- Holds a sprung swivel castor beside the frame of a driverless pallet truck. Datum: the castor's swivel axis; x forward, y outward, z = 0 on the castor's top face.
- Castor: top plate 100 x 90, four M8 screws from below on 80 (x) by 70 (y). The wheel trails the swivel axis by 28, or 32 with its spring fully in, and can swing to any side.
- Frame: an upright side plate with its face at y = -82, and a cross web with its front face at x = -77.
- On top sits a bracket for the outer skirt, held by M8 screws from above at (-4, 13) and (40, 13).
- The skirt's inner face cuts across the front corner, on the line through (40, 85) and (165, -70).
- Load: 0.4 to 0.8 kN upward at rest; allow the castor's rated 3 kN when a corner drops hard.
- Indoor use. 600 a year.

The plate is a short cantilever from the side plate, so I size it without help from the web. With the wheel trailing outward the lever is 82 + 32 = 114 mm, and at 3 kN the moment is 342 N m. A root 152 wide in 12.7 mm plate has a modulus of 4,090 mm³, which gives 84 MPa: easy for S355.

The thickness also pays for the threads. All six M8 holes are tapped straight into the plate, 1.6 diameters deep, so no nut has to be held above the castor or under the bracket. The plate is laser-cut flat, tapped and welded in.

Two straight edges butt on the side plate and the web. The front edge slants back and the outer front corner is rounded to 10 mm, which leaves about 13.5 mm to the skirt while the castor's whole top plate stays supported.

The model, in CadQuery:

```python
"""Castor plate. About the castor's axis; the edge at -y lies on the side plate.

z = 0 is the middle of the plate's thickness, 6.35 above the castor's top face.
"""

import cadquery as cq

T13 = 12.7
T16 = 15.88
SKIRT_SCREWS = ((236, 296), (280, 296))
TOWER_Y = 185
TOWER_OUT = TOWER_Y + T16
WEB_X = 150
CASTOR = (240, 283)
CASTOR_HOLES = (80, 70)

rear, inner = WEB_X + T13 - CASTOR[0], TOWER_OUT - CASTOR[1]
plate = (
    cq.Workplane("XY")
    .polyline([(rear, inner), (75, inner), (54, 50), (rear, 62)])
    .close()
    .extrude(T13 / 2, both=True)
    .edges("|Z")
    .edges(cq.selectors.NearestToPointSelector((54, 50, 0)))
    .fillet(10)
)
plate = (
    plate.faces(">Z")
    .workplane(origin=(0, 0, 0))
    .rarray(*CASTOR_HOLES, 2, 2)
    .hole(8)  # M8
    .faces(">Z")
    .workplane(origin=(0, 0, 0))
    .pushPoints([(x - CASTOR[0], y - CASTOR[1]) for x, y in SKIRT_SCREWS])
    .hole(8)  # M8
)

result = plate
```
